Design the piece that keeps one rotor of a 47 g quadcopter off the wall. Four are used per craft, 400,000 a year.

Datum: motor axis, at the top face of the collar round the motor; x points away from the craft's middle. A cap rises from the collar, 10.3 mm across at z 0 and 9.9 mm at its top, z 4.8. It has four slots 1.7 mm wide, on the x and y axes, closed above z 3.8 by a lip. The arm's top, at z -0.3, has a 1.5 mm hole at x -7.6.

The blades sweep a radius of 27.8 mm between z 6.3 and 9.4; the hub ends at z 11.9. Stay within 50 mm of the axis and below z 21.

Walls come from any outer side, up to 45 degrees either way from x, at 1 m/s: 24 mJ, shared by two guards or, corner first, taken by one. Overturned, the craft should rest on these and not on its hubs. The mast cap, near the craft's middle, ends at z 15.2. Fitted and removed by hand.

I mould it in PP, which bends a long way before it cracks. An arc of 134 degrees covers the 45 degrees either way with some over, and ends in 3.5 mm knobs so that nothing sharp sticks out. Its centreline is at radius 40.5 mm and z 0.

Three 2.5 mm spokes run out under the blades with about 3.4 mm clear, then fall gently to the rim. At radius 34 mm each carries a 2.4 mm post with a rounded end, for the overturned craft. The posts end at z 15.95, which keeps the hubs 4 mm and the mast cap 0.75 mm off the floor; the craft's weight bends the spokes by only about 0.1 mm. Knobs on a rim at z 13.2 would end at z 14.95, 0.25 mm short of the mast cap, which would then bear most of the weight. 

The ring grips the tapered cap. Two barbs, 0.3 mm deep, catch under the lip in the slots on the y axis; their 30 degree backs let a firm pull free them. The bore is relieved by 0.3 mm square to the barbs, so that the ring can spring oval. A 1.2 mm pin in the arm's hole sets the direction.

The rim lies 1.6 mm below the spokes' roots, so that on a level craft a push runs along the spokes and bends them down, away from the blades. From a rim at z 13.2, 11.6 mm above them, it would bend 1.5 mm spokes up into the blades at about 0.6 N on each. At 0.9 N one would reach about 30 MPa, near PP's yield. At a modulus of 1.4 GPa it would then have taken 4.5 mJ, and all three no more than 13.5 of the 24 mJ. Thicker spokes alone are no cure: at 3.5 mm one takes 24 mJ at about 30 MPa, but the push reaches about 11 N by then, and its 130 N mm twist the ring's 1 mm wall at 70 MPa or more.

At 2.5 mm and 30 MPa a spoke's root bears 46 N mm, which twist the ring at 25 MPa or more and pull at the barbs with about 8 N. The spoke has then taken about 7 mJ, and all three could take no more than 20 of the 24 mJ. The rest bends them for good: a 1 m/s bump, corner first, leaves the guard bent, though away from the blades if the craft is level, and a shared one may do so too. Whether these spokes, the ring and the barbs stand the 24 mJ is doubtful until tested.

Up to a lean of about 23 degrees toward the wall the rim meets it before the posts do; beyond that the posts take the push, and bend the spokes up. If the craft leans back from the wall by more than about 3 degrees, as when it brakes, the push on the rim passes above the spokes' roots and bends them up too: a 1 m/s bump can then drive them into the blades. The guard weighs about 1 g. Four make the craft about 1.7 g heavier than 1.5 mm spokes without posts would, and the bump is still 24 mJ.

CAD program (build123d, mm):

```python
"""Guard."""

import math
from functools import cache
from build123d import *

WALL = 1
DRAFT = 1
DECK_Z = 27.8
COLLAR_HIGH = (5.9, 28.1)
CAP_BASE_R = 5.15
CAP_TOP_R = 4.95
CAP_TOP_Z = 32.9
GUARD_R, GUARD_Z, GUARD_HALF_ARC, RIM_HALF, KNOB_D = 40.5, 28.1, 67, (0.85, 1.4), 3.5  # the rim lies below the spokes' roots, so that a level push bends them away from the blades
SPOKE_D, SPOKE_Z, SPOKE_BEND_AT, SPOKE_ANGLES = 2.5, 29.7, 23.5, (-57, 0, 57)
SPOKE_ROOT_D, SPOKE_ROOT_LENGTH = 3, 2.5
POST_AT, POST_D, POST_LOW_Z, POST_TOP_Z = 34, 2.4, 29.1, 44.05  # from the middle of each spoke to above the mast cap
RING_D, RING_TOP_Z, TAB_AT, TAB_D = 12.3, 31.3, 7.6, 3
TAB_PIN_D = 1.2
BARB_DEPTH, BARB_WIDTH = 0.3, 1.3  # two barbs in the ring, which catch under the cap's lip
RING_RELIEF = BARB_DEPTH  # of the bore, square to the barbs, so that the ring springs oval as they pass the lip
UP = (Align.CENTER, Align.CENTER, Align.MIN)


def turned(*profile):
    """A solid of revolution about z through (radius, height) corners."""
    with BuildPart() as part:
        with BuildSketch(Plane.XZ):
            Polygon(*profile, align=None)
        revolve(axis=Axis.Z)
    return part.part


def oval_peg(half, z, to, draft=DRAFT):
    """An upright oval that has these half sizes at z and narrows by the draft toward the height `to`."""
    less = abs(to - z) * math.tan(math.radians(draft))
    return Solid.make_loft([Wire.make_ellipse(half[1] - by, half[0] - by, Plane((0, 0, height), x_dir=(0, 1, 0), z_dir=(0, 0, 1))) for height, by in ((z, 0), (to, less))], ruled=True)


def spoke_bend():
    """Radius and angle of the arc by which a spoke falls to the rim."""
    run, fall = GUARD_R - SPOKE_BEND_AT, SPOKE_Z - GUARD_Z
    return (run**2 + fall**2) / (2 * fall), 2 * math.degrees(math.atan(fall / run))


@cache
def make_guard():
    """About the motor's axis, +x outward. The brief's z 0, the collar's top face, is at z 28.1 here."""
    bend_r, bend_angle = spoke_bend()
    with BuildPart() as spoke:
        with BuildSketch(Plane((SPOKE_BEND_AT, 0, SPOKE_Z), x_dir=(0, 0, 1), z_dir=(1, 0, 0))) as section:
            Circle(SPOKE_D / 2)
        extrude(amount=RING_D / 2 - 0.6 - SPOKE_BEND_AT)
        revolve(section.sketch, Axis((SPOKE_BEND_AT, 0, SPOKE_Z - bend_r), (0, 1, 0)), bend_angle)
        with Locations(Plane((RING_D / 2 - 0.4, 0, SPOKE_Z), x_dir=(0, 0, 1), z_dir=(1, 0, 0))):  # the blend into the ring
            Cone(SPOKE_ROOT_D / 2, SPOKE_D / 2 - 0.05, SPOKE_ROOT_LENGTH, align=UP)
        with Locations((POST_AT, 0, POST_LOW_Z)):  # the post that an overturned craft rests on
            Cone(POST_D / 2, POST_D / 2 - (POST_TOP_Z - POST_LOW_Z) * math.tan(math.radians(DRAFT)), POST_TOP_Z - POST_LOW_Z, align=UP)
        fillet(spoke.edges().group_by(Axis.Z)[-1], 0.7)
    with BuildPart() as tab:
        with BuildSketch(Plane.XY.offset(COLLAR_HIGH[1] + 0.1)), Locations((1 - TAB_AT, 0)):
            SlotCenterToCenter(2, TAB_D)
        extrude(amount=2.2)
        fillet(tab.edges().group_by(Axis.Z)[-1], 0.6)
    with BuildPart() as part:
        with BuildSketch(Plane.XZ.rotated((0, 0, -GUARD_HALF_ARC))), Locations((GUARD_R, GUARD_Z)):
            Ellipse(*RIM_HALF)
        revolve(axis=Axis.Z, revolution_arc=2 * GUARD_HALF_ARC)
        with Locations(*[Rot(Z=side * GUARD_HALF_ARC) * Pos(GUARD_R, 0, GUARD_Z) * Rot(Z=side * 90) for side in (1, -1)]):
            Sphere(KNOB_D / 2)
        with Locations(*[Rot(Z=angle) for angle in SPOKE_ANGLES]):
            add(spoke.part)
        low, r = COLLAR_HIGH[1], RING_D / 2
        add(turned((0, low), (r - 0.05, low), (r, SPOKE_Z - 1), (r, SPOKE_Z + 1), (r - 0.2, RING_TOP_Z), (0, RING_TOP_Z)))
        add(tab.part)
        with Locations((-TAB_AT, 0)):  # the pin that clocks the guard
            add(turned((0, low + 0.5), (TAB_PIN_D / 2, low + 0.5), (TAB_PIN_D / 2, DECK_Z - 0.7), (TAB_PIN_D / 2 - 0.2, DECK_Z - 1), (0, DECK_Z - 1)))
        bore = lambda z: CAP_BASE_R - 0.02 + (CAP_TOP_R - CAP_BASE_R) * (z - low) / (CAP_TOP_Z - low)
        add(turned((0, low - 0.1), (bore(low) + 0.3, low - 0.1), (bore(low + 0.3), low + 0.3), (bore(RING_TOP_Z + 1), RING_TOP_Z + 1), (0, RING_TOP_Z + 1)), mode=Mode.SUBTRACT)
        taper = math.degrees(math.atan(bore(low) - bore(low + 1)))
        add(oval_peg((bore(low - 1) + RING_RELIEF, bore(low - 1) - RING_RELIEF), low - 1, RING_TOP_Z + 0.5, taper), mode=Mode.SUBTRACT)
        lip_z = CAP_TOP_Z - WALL
        root, tip = bore(lip_z) + 0.02, bore(lip_z) - BARB_DEPTH
        with BuildSketch(Plane.YZ):  # the barbs lie in the cap's slots: a gentle ramp to go on, 30 degrees to come off
            Polygon((root + 0.3, low + 1), (tip, RING_TOP_Z), (root, lip_z - 0.03), (r - 0.5, lip_z - 0.03), (r - 0.35, RING_TOP_Z - 0.3), align=None)
            mirror(about=Plane.YZ)
        extrude(amount=BARB_WIDTH / 2, both=True)
    return part.part


result = make_guard()
```
